Job: the wetted skin of a pump diaphragm. Acid vapour, ethanol and condensate touch it at 5 to 40 °C, and nothing may reach the rubber behind.

The rubber is moulded on to the skin and takes its shape. A stiff steel disc, 64 across, backs the middle. The rim is clamped flat from 104 out to the seat, which is 114.8 across. Between disc and clamp the skin has to flex: the middle travels up to 5.1 mm to each side of the clamped plane, 1,400 times a minute, and tilts up to 2.8° as the rod swings. The chamber's roof will be cut to follow your shape closely, so the form must repeat from piece to piece. Two go into each pump, 3,000 a year.

PTFE resists everything listed but hardly stretches back, so the shape must supply the travel. A flat skin between disc and clamp would have to grow from 20 to √(20² + 5.1²) = 20.6 mm, over 3%, at every stroke.

I give it a roll instead. From radius 30 the face rises to 3.4 mm at radius 43.5 and returns to the clamped plane at 51.5. Along the curve that is at least 22.7 mm, while the full travel needs √(21.5² + 5.1²) = 22.1. The middle is crowned by 0.25 mm for the tilt.

The skin is 0.4 mm thick, so it bends easily with the rubber. It is cut flat from skived film. Once pressed it is 112.6 mm across, which fits the seat with play. One side is etched, because rubber won't bond to plain PTFE. The roll is formed in the same hot pressing that moulds the rubber, so skin and rubber always match.

The model, in FreeCAD:

```python
"""Diaphragm film."""

import FreeCAD as App
import Part
from FreeCAD import Vector

FILM_T = 0.4
ROLL = [(30, -0.25), (37, 1.1), (43.5, 3.4), (48, 1.8), (51.5, 0)]  # (r, z) of the face: crowned for the rod's rock, then a roll whose slack takes the stroke
DIAPHRAGM_D = 112.6
top = 0
bottom = FILM_T

rim = DIAPHRAGM_D / 2
flat = Vector(1, 0, 0)
edges = []
for depth in (top, bottom):
    roll = [Vector(r, 0, z - depth) for r, z in ROLL]
    curve = Part.BSplineCurve()
    curve.interpolate(Points=[Vector(0, 0, -depth), roll[0]], InitialTangent=flat, FinalTangent=flat)
    outer = Part.BSplineCurve()
    outer.interpolate(Points=roll, InitialTangent=flat, FinalTangent=flat)
    curve.join(outer)
    edges.append(curve.toShape())
    edges.append(Part.LineSegment(roll[-1], Vector(rim, 0, -depth)).toShape())
for r in (0, rim):
    edges.append(Part.LineSegment(Vector(r, 0, -top), Vector(r, 0, -bottom)).toShape())

profile = Part.Face(Part.Wire(Part.sortEdges(edges)[0]))
result = profile.revolve(Vector(0, 0, 0), Vector(0, 0, 1), 360)
Part.show(result)
```
